An upright aluminium mullion of 2.3 kg parts the rear wall of a machine enclosure, and this part ties each of its ends to the frame beam there, at 80 pieces a year. The mullion's back is a flat face 20 mm wide with a 5 mm wall, square to the beams; it stops 12 mm above the lower beam and 45 mm below the upper one, and each beam takes an M5 screw on a line 17 mm in front of that face. The wall's sheets are held in channels of their own along both beams, which take most of any push on the wall, so the part mainly has to keep the mullion in place and carry its weight of about 23 N.

Two faces at a right angle and a weight of some 23 N ask for no more than a small angle. It is cut from 2 mm S235 sheet and bent once, so 80 a year need no tool.

The upper gap sets its height. There the mullion only begins 45 mm from the beam, so the M4 hole sits at 58 mm, 13 mm past the mullion's end, and the leg runs on to 68 mm. At the lower end the same hole meets the mullion 46 mm above its foot, so one cleat serves both ends.

The foot is 28 mm long, with a 5.5 mm hole 17 mm from the mullion's back, over the beam's screw line. The cleat is 20 mm wide, as wide as the face that it lies on, so it doesn't show beside the mullion.

The part in OpenSCAD (millimetres):

```openscad
// Mullion cleat.

$fn = 96;

CLEAR_4 = 4.5;
CLEAR_5 = 5.5;
RAIL_SLOT = 55;
MULLION_CORE = 20;
MULLION_DEPTH = 38;
CLEAT_FOOT = 28;
CLEAT_H = 68;
CLEAT_HOLE = 58;
HANGER_T = 2;
eps = 0.01;

// A hole up along z, open at both ends.
module drill(d, depth) {
    translate([0, 0, -eps]) cylinder(d = d, h = depth + 2 * eps);
}

function arc(centre, r, from, to, steps = $fn / 4) =
    [for (i = [0 : steps])
        let (a = from + (to - from) * i / steps)
        centre + r * [cos(a), sin(a)]];

// The section of a sheet bent from foot to upright; the inside radius of its bend is one thickness.
module folded(foot, height, t) {
    radius = t;
    centre = [radius + t, radius + t];
    polygon(concat(
        [[foot, 0], [foot, t]],
        arc(centre, radius, 270, 180),
        [[t, height], [0, height]],
        arc(centre, radius + t, 180, 270)
    ));
}

module cleat() {
    difference() {
        rotate([90, 0, 0])
            linear_extrude(MULLION_CORE, center = true)
                folded(CLEAT_FOOT, CLEAT_H, HANGER_T);
        translate([RAIL_SLOT - MULLION_DEPTH, 0, 0]) drill(CLEAR_5, HANGER_T);
        translate([0, 0, CLEAT_HOLE]) rotate([0, 90, 0]) drill(CLEAR_4, HANGER_T);
    }
}

cleat();
```
